Stacked 108 mm high, these sheets form the stator core of an eight-pole servo motor that runs at 4,000 rpm without a fan. The stack is shrunk into an aluminium bore of 90.00 mm and must stay centred round a rotor 44.5 mm across. It carries twelve coils, one on each tooth, of 140 turns of 0.51 mm wire, wound in place by a 1.5 mm needle. Insulators at both ends locate by three 1.8 mm pegs, 41 mm from the axis at 90, 210 and 330 degrees. Potting resin must be able to run along the outside of the core and key into it. One motor uses a full stack, and 5,000 motors are built a year; sheets are counted from your thickness.

Four pole pairs at 4,000 rpm turn the flux at 267 Hz. Eddy loss grows with the square of thickness, so I take 0.35 mm M270-35A; 0.5 mm would double that loss. With 0.01 mm of bonding varnish between them, 300 sheets make 108 mm. That is 1.5 million a year, clearly a stamping.

The outside is 90.09 mm for the shrink fit, and the 45.5 mm bore leaves 0.5 mm to the rotor. Teeth are 6.8 mm wide. With about 0.9 T in the gap they carry 0.9 x 11.9/6.8 = 1.6 T. Slot mouths of 2.4 mm let the needle in.

Six flutes, 0.8 mm deep, take the resin. They and the 2 mm peg holes lie behind teeth, away from the thin iron behind the slots.

The part in CadQuery (millimetres):

```python
"""Stator lamination."""

import math
import cadquery as cq

STATOR_SHEET = 0.35
STATOR_D = 90
STATOR_BORE = 45.5
SHRINK_FIT = 0.09
TEETH, TOOTH_W, SLOT_MOUTH, SLOT_FROM, SLOT_TO, SLOT_R, SHOE_ANGLE = 12, 6.8, 2.4, 23.8, 40.3, 0.6, 80
TOOTH_PITCH = 360 / TEETH
PEG_R = 41
PEG_D = 2
PEG_ANGLES = (90, 210, 330)
FLUTES, FLUTE = 6, (4, 0.8)  # in the core's back, for the resin


def polar(r, angle):
    return r * math.cos(math.radians(angle)), r * math.sin(math.radians(angle))


def slot_side():
    """One side of a slot whose middle is the x axis: the points at its mouth, at the shoe's root and at its bottom."""
    half, shoe = math.radians(TOOTH_PITCH / 2), math.radians(SHOE_ANGLE)
    flank = lambda x: x * math.tan(half) - TOOTH_W / 2 / math.cos(half)
    root = (SLOT_FROM * math.tan(shoe) - SLOT_MOUTH / 2 + flank(0)) / (math.tan(shoe) - math.tan(half))
    return [(SLOT_FROM, SLOT_MOUTH / 2), (root, flank(root)), (SLOT_TO, flank(SLOT_TO))]


def slot():
    side = [(STATOR_BORE / 2 - 1, SLOT_MOUTH / 2), *slot_side()]
    return (
        cq.Workplane("XY")
        .polyline([(x, -y) for x, y in side] + side[::-1])
        .close()
        .extrude(STATOR_SHEET)
        .edges("|Z")
        .edges(cq.selectors.BoxSelector((SLOT_FROM + 0.1, -STATOR_D, -1), (SLOT_TO + 0.1, STATOR_D, 1)))
        .fillet(SLOT_R)
    )


def flute():
    return (
        cq.Workplane("XY")
        .rect(2 * FLUTE[1], FLUTE[0])
        .extrude(STATOR_SHEET)
        .edges("|Z")
        .fillet(0.3)
    )


lamination = (
    cq.Workplane("XY")
    .circle((STATOR_D + SHRINK_FIT) / 2)
    .circle(STATOR_BORE / 2)
    .pushPoints([polar(PEG_R, a) for a in PEG_ANGLES])
    .circle(PEG_D / 2)
    .extrude(STATOR_SHEET)
    .polarArray(0, TOOTH_PITCH / 2, 360, TEETH)
    .eachpoint(slot().val(), combine="cut")
    .polarArray(STATOR_D / 2, 0, 360, FLUTES)
    .eachpoint(flute().val(), combine="cut")
)

result = lamination
```
